A cable clamp inside a robot's hollow cast arm is held by two M6 screws put in from outside, through an unmachined, painted wall, and this part lies under their heads to give them an even seat. Taking the clamp's centre as datum, the screws are 20 mm to each side across the arm, and an M6 thread in the wall 60 mm across holds the part when the clamp is off; a hand window begins 50 mm along the arm towards the shoulder, and a raised strip begins 53.4 mm across on the side away from that thread. Fitters reach through the window, the air is oily and dusty, and 800 are needed a year.

Nothing here needs depth or a bend, so a flat plate of 2 mm S235 is enough. It bridges the roughness of the cast wall under the two clamp screws without calling for a milled pad.

The plate is 76 mm along the arm and 122 mm across. It stops 4 mm short of the window and 6.4 mm short of the raised strip, and reaches past the third screw, which keeps it in place while the clamp is changed. All three holes are 6.6 mm, the normal clearance for M6, so it can settle to the drilled wall.

Laser cutting makes outline and holes together. The corners have 6 mm radii, and tumbling breaks the cut edges because hands pass close by at the window. Paint keeps off rust.

CAD program (CadQuery, mm):

```python
"""Window cover: a seat plate beside the arm's window, which stays open.

The clamp's centre is at x = 320, y = 30. x runs from the shoulder's axis toward the elbow, y toward the third screw.
The face at z = 2 lies on the wall; the screw heads bear on z = 0.
"""

import cadquery as cq

CLEAR = {4: 4.5, 5: 5.5, 6: 6.6, 8: 9, 10: 11, 12: 13.5, 16: 17.5}  # ISO 273
CABLE_Y, ARM_CLAMPS_X = 30, (320, 790)
CLAMPS = {"Trunk clamp": (32, 52, 29), "Arm clamp": (23, 40, 21)}  # bore, screw spacing, height of the bore; DIN 3015-1 groups 5 and 4
COVER_SHEET = 2
WINDOW_COVER, WINDOW_COVER_SPOTS = (76, 122, 6, 312, 44), [(ARM_CLAMPS_X[0], 90)]


def clamp_spots(name):
    return [(0, side * CLAMPS[name][1] / 2) for side in (1, -1)]


length, width, radius, x, y = WINDOW_COVER
spots = WINDOW_COVER_SPOTS
clamp_x = ARM_CLAMPS_X[0]

cover = (
    cq.Workplane("XY")
    .center(x, y)
    .rect(length, width)
    .extrude(COVER_SHEET)
    .edges("|Z")
    .fillet(radius)
    .faces(">Z")
    .workplane(origin=(0, 0, COVER_SHEET))
    .pushPoints(spots)
    .hole(CLEAR[6])
    .faces(">Z")
    .workplane(origin=(clamp_x, CABLE_Y, COVER_SHEET))
    .pushPoints(clamp_spots("Arm clamp"))
    .hole(CLEAR[6])
)

result = cover
```
